We need the driven belt pulley for a robot's forearm-roll axis. It bolts to the end of a reducer's hollow input; that end face is the datum, with distances measured rearward.

The input is 68 outside and 55 bore, with six M3 threads 8 deep on a 61.5 circle. The belt is HTD 5M, 12 wide, its middle 18 behind the datum. The motor's pulley has 32 teeth and flanges on both sides, and the ratio must be 1.5. A guide tube, 54 outside, passes right through and turns separately. A cover lies 50 behind the datum.

The pulley runs at up to 3,750 rpm, reverses constantly and carries under 3 N m. Build quantity is 300 a year.

A ratio of 1.5 needs 48 teeth, 75 mm across the tips. The toothed part is 14 wide for the 12 mm belt. It has no flanges, since the motor's pulley already guides the belt.

Reversing at speed favours low inertia, and 3 N m is little, so it is aluminium 6061-T6, turned from bar and anodised against belt wear.

The bore is 55 throughout, which clears the guide tube by 0.5 mm. A lip 4 mm long fits over the input's 68 mm outside and centres the pulley. Six M3 × 30 pass through 25 mm of hub. Their holes leave 1.5 mm of wall to the bore, enough for this torque.

The hub is 74 across and stands 1.5 mm above the groove floors. The grooves therefore end against it and are milled one by one; a hob could not run out.

CAD program (build123d, mm):

```python
"""J4 pulley. z = 0 is its rear face and z runs forward; the brief's datum, the input's end face, is at z = 25."""

import math
from collections import namedtuple
from functools import cache
from build123d import *

LEAD_IN = 0.5
RAMP, RAMP_ANGLE = 2, 30  # the lead-in of a bore that an O-ring must enter
PITCH = {3: 0.5, 4: 0.7, 5: 0.8, 6: 1, 8: 1.25, 10: 1.5, 12: 1.75, 16: 2}
CLEAR = {3: 3.4, 4: 4.5, 5: 5.5, 6: 6.6, 8: 9, 10: 11, 12: 13.5, 16: 18}
TAP_DRILL = {3: 2.5, 4: 3.3, 5: 4.2, 6: 5, 8: 6.8, 10: 8.5, 12: 10.2, 16: 14}
POINT, JIG_POINT = math.tan(math.radians(20)), math.tan(math.radians(31))  # a 140 degree drill, and the 118 degree one before a reamer
Z = Vector(0, 0, 1)
Holes = namedtuple("Holes", "way at d depth tap through head thread ream", defaults=(False, False, None, 0, False))  # head: a counterbore's diameter, and its rise above the mouth; thread: its length, where the core runs on
Bore = namedtuple("Bore", "way at d rise cored fit ramp", defaults=(0, 0, False))  # fit: the length of the seat above the floor
LeadIn = namedtuple("LeadIn", "way at d")


def cleared(way, at, m, depth, head=None):
    return Holes(way, at, CLEAR[m], depth, False, True, head)


def polar(r, angle, centre=(0, 0)):
    return centre[0] + r * math.cos(math.radians(angle)), centre[1] + r * math.sin(math.radians(angle))


def circle_of(pcd, count, first=0, centre=(0, 0)):
    return [polar(pcd / 2, first + 360 * k / count, centre) for k in range(count)]


def at_z(z, points):
    return [Vector(x, y, z) for x, y in points]


def arcs_of(outline):
    """Start, middle and end of each arc."""
    normals = [math.atan2(b[1] - a[1], b[0] - a[0]) - math.acos((a[2] - b[2]) / math.dist(a[:2], b[:2])) for a, b in zip(outline, outline[1:] + outline[:1])]
    arcs = []
    for k, (x, y, r) in enumerate(outline):
        start, end = normals[k - 1], normals[k]
        sweep = (end - start) % math.tau if r > 0 else -((start - end) % math.tau)
        arcs.append([(x + r * math.cos(start + sweep * t), y + r * math.sin(start + sweep * t)) for t in (0, 0.5, 1)])
    return arcs


def sketch(outline, plane=Plane.XY, height=0):
    if len(outline) == 1:
        x, y, r = outline[0]
        return plane.offset(height) * Face(Wire.make_circle(r, Plane((x, y, 0))))
    arcs, edges = arcs_of(outline), []
    for arc, following in zip(arcs, arcs[1:] + arcs[:1]):
        edges += [Edge.make_three_point_arc(*arc), Edge.make_line(arc[2], following[0])]
    return plane.offset(height) * Face(Wire(edges))


def polygon(points, plane=Plane.XY, height=0):
    return plane.offset(height) * Face(Wire.make_polygon(points))


def half_section(profile):
    """(r, z) points, to be revolved about z."""
    return polygon(profile, Plane.XZ)


def broken(profile):
    """A profile whose corners (r, z, c) are chamfered by c."""
    points = []
    for before, here, after in zip(profile[-1:] + profile[:-1], profile, profile[1:] + profile[:1]):
        if len(here) == 2:
            points.append(here)
            continue
        for other in (before, after):
            share = here[2] / math.dist(here[:2], other[:2])
            points.append((here[0] + (other[0] - here[0]) * share, here[1] + (other[1] - here[1]) * share))
    return points


@cache
def hole_shape(d, depth, tap, through, head, thread, ream):
    r, core = d / 2, TAP_DRILL[d] / 2 if tap else d / 2
    mouth = [(0, head[1]), (head[0] / 2, head[1]), (head[0] / 2, 0), (r, 0)] if head else [(0, 0.5), (r, 0.5)]
    drilled = depth + 3 * PITCH[d] if tap else depth
    foot = [(r, -depth - 1), (0, -depth - 1)] if through else [(r, -depth)] + [(core, -depth), (core, -drilled)] * tap + [(0, -drilled - core * (JIG_POINT if ream else POINT))]
    if thread:
        foot = [(r, -thread), (core, -thread), (core, -depth - 1), (0, -depth - 1)]
    return Solid.revolve(half_section(mouth + foot), 360, Axis.Z)


def machine(*features):
    """Takes the features off the part that is being built: faces and bores first, then all holes."""
    holes = []
    for f in features:
        if isinstance(f, Holes):
            holes += [Plane(p, z_dir=f.way).location * hole_shape(*f[2:]) for p in f.at]
        elif isinstance(f, LeadIn):
            add(Solid.make_cone(f.d / 2 + LEAD_IN, f.d / 2 - LEAD_IN, 2 * LEAD_IN, Plane(f.at, z_dir=-f.way)), mode=Mode.SUBTRACT, clean=False)
        elif isinstance(f, Bore):
            r = f.d / 2
            deep, wide = (RAMP, RAMP * math.tan(math.radians(RAMP_ANGLE))) if f.ramp else (LEAD_IN, LEAD_IN)
            wall = [(r, f.fit - deep), (r + wide, f.fit), (r, f.fit)] if f.fit else []
            wall += [(r, f.rise)] * (f.rise > f.fit)
            add(Plane(f.at, z_dir=f.way) * Solid.revolve(half_section([(0, 0), (r, 0), *wall, (0, f.rise)]), 360, Axis.Z), mode=Mode.SUBTRACT, clean=False)
        else:
            add(Solid.extrude(sketch(f.outline, f.plane), f.way * f.rise), mode=Mode.SUBTRACT, clean=False)
    if holes:
        add(holes, mode=Mode.SUBTRACT, clean=False)


Pulley = namedtuple("Pulley", "pitch teeth width bore hub hub_d flange key recess", defaults=(3, None))
J4_DRIVEN = Pulley(5, 48, 14, 55, 0, 0, 0)
HTD = {5: (0.57, 1.6, 2.1, 1.7), 3: (0.38, 0.95, 1.2, 1.2)}  # pitch line above the tips, groove radius, groove depth, belt back


def tip_radius(pulley):
    return pulley.pitch * pulley.teeth / math.tau - HTD[pulley.pitch][0]


J4_BORE = J4_DRIVEN.bore
J4_INPUT_D = 68
J4_PULLEY_SCREWS = circle_of((J4_BORE + J4_INPUT_D) / 2, 6)
J4_PULLEY = [(J4_BORE / 2, 0, LEAD_IN), (tip_radius(J4_DRIVEN), 0), (tip_radius(J4_DRIVEN), J4_DRIVEN.width), (37, J4_DRIVEN.width), (37, 29, LEAD_IN), (J4_INPUT_D / 2, 29, LEAD_IN), (J4_INPUT_D / 2, 25), (J4_BORE / 2, 25)]
J4_PULLEY_HOLES = cleared(-Z, at_z(0, J4_PULLEY_SCREWS), 3, 25)


def pulley_groove(pulley):
    _, radius, depth, _ = HTD[pulley.pitch]
    return [(tip_radius(pulley) - depth + radius, 0, radius), (tip_radius(pulley) + 2, 0, radius)]


def pulley_grooves(pulley):
    groove = sketch(pulley_groove(pulley))
    add([Rot(0, 0, 360 * (k + 0.5) / pulley.teeth) * Solid.extrude(groove, Z * pulley.width) for k in range(pulley.teeth)], mode=Mode.SUBTRACT, clean=False)


with BuildPart() as pulley:
    revolve(half_section(broken(J4_PULLEY)), Axis.Z)
    machine(J4_PULLEY_HOLES)
    pulley_grooves(J4_DRIVEN)

result = pulley.part
```
